Please design a splash wall for the power board inside a spraying drone's hub. It stands on a flat floor, under a deck 35 mm higher, and carries no load.

Measure from the hub's centre. Three 30 mm tubes pass 136 mm out, toward 60°, 180° and 300°, with their axes 17.5 mm above the floor. Rubber edging brings their inner faces to 120.2 mm. Each tube has a wire slot, 44 x 14 mm, in the middle of that face, and its wires must get through to the board. Clamps 12 mm thick sit 78.5 mm to each side of a tube's middle, with their inner ends 110 mm out. The floor ends 124 mm from the centre, toward 0° and every 60°.

Inside, leave room for two socket flanges, 19 x 47 mm, long toward 270°, centred at (±16, -97). Round nuts, 8.7 mm across, hang 8 mm down from the deck; the outermost six sit 115 mm out toward 0°, 120° and 240°, 44 mm to each side of those lines. Expect rain and crop chemicals. We build 150 a year.

With no load to carry, thin plastic sheet will do. I laser-cut a strip of 1.5 mm ABS and bend it hot round a form, so there is no mould to buy.

The plan is a six-sided ring. Its outer faces lie 119 mm out behind the three tubes, 1.2 mm clear of their edging, and 123 mm out on the other three sides, just inside the floor's edge. Sharp corners would run into the clamps. A 60 mm corner radius passes them by about 1.2 mm, still clears the socket flanges inside and, by 0.7 mm, the deck's nuts, and is an easy bend.

The strip is 34.6 mm high, which leaves 0.4 mm of the 35 mm for sealant. Three openings of 36 x 14 mm, centred 17.5 mm up, lie straight behind the tubes' wire slots. The ends meet with a 0.4 mm gap in the flat toward 0°, away from the wire openings, and sealant fills it.

The model, in build123d:

```python
"""Bay wall."""

import math
from build123d import *

CLAMP_H = 35
BAY_LONG, BAY_SHORT, BAY_CORNER, BAY_T, BAY_GAP, BAY_OPENING = 123, 119, 60, 1.5, 0.4, (36, 14)  # a splash wall round the board; sealant beds it and fills its seam
UP = (Align.CENTER, Align.CENTER, Align.MIN)


def hexagon(long, short, radius, z=0):
    """A hexagon with edges at long toward 0, 120, 240 degrees, and at short between them."""
    half = (short - long / 2) / math.cos(math.radians(30))
    with BuildSketch(Plane.XY.offset(z)) as outline:
        Polygon(*[Vector(long, y).rotate(Axis.Z, a) for a in (0, 120, 240) for y in (-half, half)], align=None)
        fillet(outline.vertices(), radius)
    return outline.sketch


with BuildPart() as wall:
    extrude(hexagon(BAY_LONG, BAY_SHORT, BAY_CORNER), CLAMP_H - BAY_GAP)
    extrude(hexagon(BAY_LONG - BAY_T, BAY_SHORT - BAY_T, BAY_CORNER - BAY_T), CLAMP_H, mode=Mode.SUBTRACT)
    for a in (60, 180, 300):  # each opening lies close behind the wire slot of a lower tube
        with BuildSketch(Plane.YZ.rotated((0, 0, a))):
            with Locations((0, CLAMP_H / 2)):
                SlotOverall(*BAY_OPENING)
        extrude(amount=BAY_LONG, mode=Mode.SUBTRACT)
    with Locations((BAY_LONG, 0, 0)):
        Box(4 * BAY_T, BAY_GAP, CLAMP_H, align=UP, mode=Mode.SUBTRACT)

result = wall.part
```
